Needed: the roof of an outdoor meter box, 20,000 a year. It sheds rain, carries a conduit hub and retains the top of a lift-off cover. Heights are from the body's top tabs, depths from the body's rear face.

- Body: 326.2 mm wide. Two flat tabs at the sides, each 16 mm wide, run from 16 to 109.5 mm forward and support the roof.
- Cover: 330.2 mm wide, front face 127 mm forward, upper edge 8.1 mm below the tabs' top. The roof must lap that edge by at least 5 mm. The cover comes off by tilting about 10 degrees and dropping 12 mm.
- Hub: sits over a 107 mm hole, centred 65.8 mm forward; its underside is hollow within 114 mm, 5 mm deep. Four M5 screws from above hold it, on a 103 mm square. Nobody can reach a loose nut inside.
- Water lying on the roof must not run into the hub's hole.

Rain decides the form. A folded roof would have four open corners, so this one is drawn in one piece from 1.5 mm galvanised steel. The corners have a 6 mm radius and the top edge 4 mm, which the sheet can follow.

Inside, the cap is 331.2 mm wide and leaves the cover 0.5 mm each side. In front it leaves 1.6 mm, room for the cover to tilt. The skirt makes the cap 15.5 mm high, so it laps the cover's upper edge by 5.9 mm, and a drop of 12 mm frees the cover.

The hub's hole is 107 mm and has a lip turned up 3 mm, so standing water stays outside. Four 6.4 mm holes on the 103 mm square take M5 clinch nuts, which the hub's screws enter from above. Holes are pierced after drawing, because drawing would pull them out of place. The flat roof lies on the body's tabs, where it is spot welded before painting.

The model, in build123d:

```python
"""Cap. The origin is the middle of the roof's top face: 1.5 above the tabs' top and 64.3 forward of the body's rear face. Forward is -Y."""

from build123d import *

SHEET = 1.5
CAP_W, CAP_D, CAP_H, CAP_CORNER, CAP_EDGE = 334.2, 131.6, 15.5, 6, 4
HUB_D, HUB_LIP, HUB_PITCH, HUB_OFFSET, CLINCH_D = 107, 3, 103, -1.5, 6.4  # seat of a bolt-on conduit hub
HUB_HOLES = [(x * HUB_PITCH / 2, HUB_OFFSET + y * HUB_PITCH / 2) for x in (-1, 1) for y in (-1, 1)]


def strip(points, t, r):
    """Section of a sheet t thick, bent along its middle line with inside radius r."""
    with BuildSketch() as section:
        with BuildLine():
            FilletPolyline(*points, radius=r + t / 2)
        trace(line_width=t)
    return section.sketch


def cap_form(inset, depth=CAP_H):
    with BuildPart() as form:
        with BuildSketch(Plane.XY.offset(-depth)):
            RectangleRounded(CAP_W - 2 * inset, CAP_D - 2 * inset, CAP_CORNER - inset)
        extrude(amount=depth - inset)
        fillet(form.edges().group_by(Axis.Z)[-1], CAP_EDGE - inset)
    return form.part


with BuildPart() as cap:
    add(cap_form(0))
    add(cap_form(SHEET), mode=Mode.SUBTRACT)
    with Locations((0, HUB_OFFSET)):
        Hole(HUB_D / 2 + 2 * SHEET)
    with Locations(*HUB_HOLES):
        Hole(CLINCH_D / 2)
    with BuildSketch(Plane.XZ.offset(-HUB_OFFSET)):  # the lip keeps rain out of the hub's hole
        r = (HUB_D + SHEET) / 2
        add(strip([(r, HUB_LIP), (r, -SHEET / 2), (r + 2 * SHEET, -SHEET / 2)], SHEET, SHEET))
    revolve(axis=Axis((0, HUB_OFFSET, 0), (0, 0, 1)))

result = cap.part
```
